Sliding on a microscope stand's column, 36.9 mm across, this part carries the first pivot of the arm. A pin parallel to the column is pressed into it, with a seat 18.04 across and 25.5 long and below that a head 21.5 across and 3.5 thick, which may not stand out below; a collar 56 across supports the part from underneath; a link 28 wide and 30 high, its end rounded at 16 about the pin, turns 1 mm above the pin's seat and must swing 90 degrees or more each way. The pin brings 130 N m at worst and the column takes 140 N m, while a bought knob with a brass-tipped M8 × 15 stud locks the height with 1,560 N; 1,000 a year, wiped with ethanol.

The link's rounded end has to pass the body, so the pin's distance follows from the body: 31 + 16 + 1 mm of air = 48. The link then swings 110 degrees each way before its side meets the sleeve.

The body is 62 across with a 37.0 bore. Its 12.5 mm wall gives the knob's M8 thread ample length opposite the lug. It is 60 tall, level with the link's top: 29 of lug, 1 of gap, 30 of link. Over that length 140 N m presses the bore's ends with 6 × 140,000 / (37 × 60²) = 6.3 MPa, little for aluminium. The price of a short sleeve is that it cocks when lifted by a stretched arm.

It is milled from 6061-T6 bar and anodised, with the two bores parallel. The lug is 34 wide and blends into the body with 4.5 mm radii that a cutter can leave. A recess 22 across and 3.5 deep takes the pin's head flush.

The model, in CadQuery:

```python
"""Sleeve."""

from math import sqrt
import cadquery as cq

EDGE = 0.5
COLUMN_D = 37
SLEEVE_D, SLEEVE_H, BORE_EDGE = 62, 60, 1
LUG_W, LUG_H, LUG_R, LUG_REACH = 34, 29, 19, 48
LUG_ROOT = 4.5  # radius where the lug meets the sleeve
STUD_D = 8
LINK_H = 30
RECESS_D, RECESS_H = 22, 4.5
EYE_D = 18
EYE_L = LINK_H - RECESS_H


def lug_outline():
    """The sleeve and its lug from above."""
    r, w = SLEEVE_D / 2, LUG_W / 2
    # centre of the root fillet, and where it touches the sleeve
    root_y = w + LUG_ROOT
    root_x = sqrt((r + LUG_ROOT) ** 2 - root_y**2)
    x, y = root_x * r / (r + LUG_ROOT), root_y * r / (r + LUG_ROOT)
    end_x = LUG_REACH + sqrt(LUG_R**2 - w**2)
    return (
        cq.Workplane("XY")
        .moveTo(x, y)
        .threePointArc((-r, 0), (x, -y))
        .tangentArcPoint((root_x, -w), relative=False)
        .lineTo(end_x, -w)
        .threePointArc((LUG_REACH + LUG_R, 0), (end_x, w))
        .lineTo(root_x, w)
        .tangentArcPoint((x, y), relative=False)
        .close()
    )


sleeve = cq.Workplane("XY").circle(SLEEVE_D / 2).extrude(SLEEVE_H)
stud_hole = cq.Workplane("YZ", origin=(0, 0, SLEEVE_H / 2)).circle(STUD_D / 2).extrude(-SLEEVE_D)

result = (
    lug_outline()
    .extrude(LUG_H)
    .union(sleeve)
    .faces("<Z or >Z")
    .edges()
    .chamfer(EDGE)
    .faces(">Z")
    .workplane(origin=(0, 0, 0))
    .cskHole(COLUMN_D, COLUMN_D + 2 * BORE_EDGE, 90)
    .faces("<Z")
    .workplane(origin=(0, 0, 0))
    .cskHole(COLUMN_D, COLUMN_D + 2 * BORE_EDGE, 90)
    .faces("<Z")
    .workplane(origin=(LUG_REACH, 0, 0))
    .cboreHole(EYE_D, RECESS_D, LUG_H - EYE_L)
    .cut(stud_hole)
)
```
